Each tine of a grapple hangs on a pair of upright plates on the hub. Design the plain plate of the pair.

Datum: hinge axis; x outward, y up. The plate's inner face is 55 mm from the tine's mid-plane.
- Hub: base plate from y = −80 to −60, with an open slot ending at x = −115; round body, 225 mm radius about x = −480; deck underside at y = 170.
- Hinge sleeve: 100 mm diameter, at the datum, 100 kN per plate.
- Cylinder pin: 50 mm, at (113.1, 113.1), 76 kN per plate.
- Open stop: a level face at y = 20, x = 95 to 165; 91 kN per pair.
- Shut stop: an upright face at x = −11.6, y = −99 to −149; 140 kN per pair, possibly all on one plate.
- Between stops, the tine's stop bar passes 95 mm from the hinge.
- 240 a year.

One plate can hold hinge, cylinder pin and both stops, so the large forces close within it and only part reaches the hub's welds. It is plasma cut from 25 mm S355.

- **Cylinder pin:** 76 kN on about 23 mm of bore is 66 MPa, with 32 mm of steel to the nearest edges.
- **Ear:** 75 mm radius round the hinge, 20 mm clear of the passing bar.
- **Chin:** a level edge at y = 20 meets the open stop.
- **Heel:** a spur down to y = −130 meets the shut stop over 31 × 25 = 780 mm². That is 90 MPa shared, 180 MPa alone. It is milled, since a cut edge would bear on its high spots.
- **Throats:** R20 where ear meets chin and heel. The curves end where the stops' contact begins, or just before.
- **Hub side:** a step sits in the base plate's slot, and the back edge is bevelled to lie on the round body for welding.

The model, in CadQuery:

```python
"""Bracket."""

import math
import cadquery as cq

HINGE_R, HINGE_H = 480, 680  # tine hinges, from the centre line and above the tips
SWING = 72  # open to shut, where the tips stand 120 apart
LEAD = 1  # lead-in chamfer of bores and spigots
WELD_PLAY = 0.2  # on the diameter, round a boss that is welded in
EAR_R = 75
SHELL_CENTRE, SHELL_R = cq.Vector(395, -380), 330
SHELL_ROOT = 165
STOP_W, STOP_H = 70, 70  # one bar is both stops
STOP_BEVEL = 90 - SWING  # its underside stands upright when the tine is shut
PAD_W = 50
PAD_T = 12
PAD_SHIM_T = 3  # a pack of 1 to 5 sets each tine: 0.5 moves its blade by 3.7
EYE_D = 50
SLEEVE_D = 100
EYE_PLAY = 1
BARREL_ARM, BARREL_ANGLE = 160, 45  # base pin from the tine's hinge
BASE_EYE_W = 108
PLATE_T = 20
BASE_H = 600
NOTCH_R = 365
NOTCH_PLAY = 1
BODY_D = 450
DECK_H = 850
BRACKET_T, NOSE_X, NOSE_R, NOSE_FOOT, HEEL_L, HEEL_W, THROAT_R = 25, 170, 35, 40, 130, 55, 20


def heading(degrees):
    return cq.Vector(math.cos(math.radians(degrees)), math.sin(math.radians(degrees)))


def normal(slope):
    """Outward from a tine's back or shell where it falls by this angle."""
    return heading(90 - slope)


def shut(point):
    """Where a point of the tine comes to when the grab is shut."""
    turn = heading(-SWING)
    return cq.Vector(point.x * turn.x - point.y * turn.y, point.x * turn.y + point.y * turn.x)


BELLY = SHELL_CENTRE.y + SHELL_R
STOP_RISE = STOP_W * math.tan(math.radians(STOP_BEVEL))
STOP_AT = cq.Vector(SHELL_ROOT - STOP_W, BELLY)
PAD_SEAT = cq.Vector(0, STOP_RISE) + heading(-STOP_BEVEL) * (PAD_W / 2)  # on the stop bar
HEEL_X = shut(STOP_AT + PAD_SEAT - normal(STOP_BEVEL) * (PAD_SHIM_T + PAD_T)).x
BASE_PIN = heading(BARREL_ANGLE) * BARREL_ARM
BRACKET_IN = BASE_EYE_W / 2 + EYE_PLAY
BRACKET_OUT = BRACKET_IN + BRACKET_T
BRACKET_LEAN = math.degrees(math.asin((BRACKET_IN + BRACKET_OUT) / BODY_D))
BRACKET_BACK_IN, BRACKET_BACK_OUT = (
    (BODY_D / 2 - z * heading(BRACKET_LEAN).y) / heading(BRACKET_LEAN).x - HINGE_R
    for z in (BRACKET_IN, BRACKET_OUT)
)

back = BRACKET_BACK_OUT
foot, top, chin = BASE_H + PLATE_T - HINGE_H, DECK_H - HINGE_H, BELLY + STOP_H
notch = NOTCH_R + NOTCH_PLAY - HINGE_R
throat = [
    cq.Vector(math.sqrt(EAR_R ** 2 - chin ** 2), chin),
    cq.Vector(HEEL_X, -math.sqrt(EAR_R ** 2 - HEEL_X ** 2)),
]
ear = (throat[0] + throat[1]).normalized() * EAR_R


def upright(x, y):
    """Selects the plate's upright edge at a corner of its outline."""
    return cq.selectors.NearestToPointSelector((x, y, BRACKET_T / 2))


plate = (
    cq.Workplane("XY")
    .polyline([
        (throat[1].x, throat[1].y), (HEEL_X, -HEEL_L), (HEEL_X - HEEL_W, -HEEL_L),
        (notch, foot - PLATE_T), (notch, foot), (back, foot), (back, top),
        (NOSE_X, top), (NOSE_X, NOSE_FOOT), (SHELL_ROOT, chin), (throat[0].x, throat[0].y),
    ])
    .threePointArc((ear.x, ear.y), (throat[1].x, throat[1].y))
    .close()
    .extrude(BRACKET_T)
)
plate = plate.edges(upright(NOSE_X, top)).fillet(NOSE_R)
plate = plate.edges(
    upright(throat[0].x, throat[0].y) + upright(throat[1].x, throat[1].y)
).fillet(THROAT_R)

bores = (
    cq.Workplane("XY")
    .circle((SLEEVE_D + WELD_PLAY) / 2)
    .extrude(BRACKET_T)
)
eye = (
    cq.Workplane("XY")
    .center(BASE_PIN.x, BASE_PIN.y)
    .circle(EYE_D / 2)
    .extrude(BRACKET_T)
)
plate = plate.cut(bores).cut(eye)
plate = (
    plate.edges("%CIRCLE")
    .filter(lambda e: abs(e.radius() - EYE_D / 2) < 0.01)
    .chamfer(LEAD)
)

# the back edge is bevelled to lie on the round body
bevel = (
    cq.Workplane("XZ")
    .polyline([(back, 0), (back, BRACKET_T), (BRACKET_BACK_IN, BRACKET_T)])
    .close()
    .extrude(top + PLATE_T, both=True)
)

result = plate.cut(bevel)
```
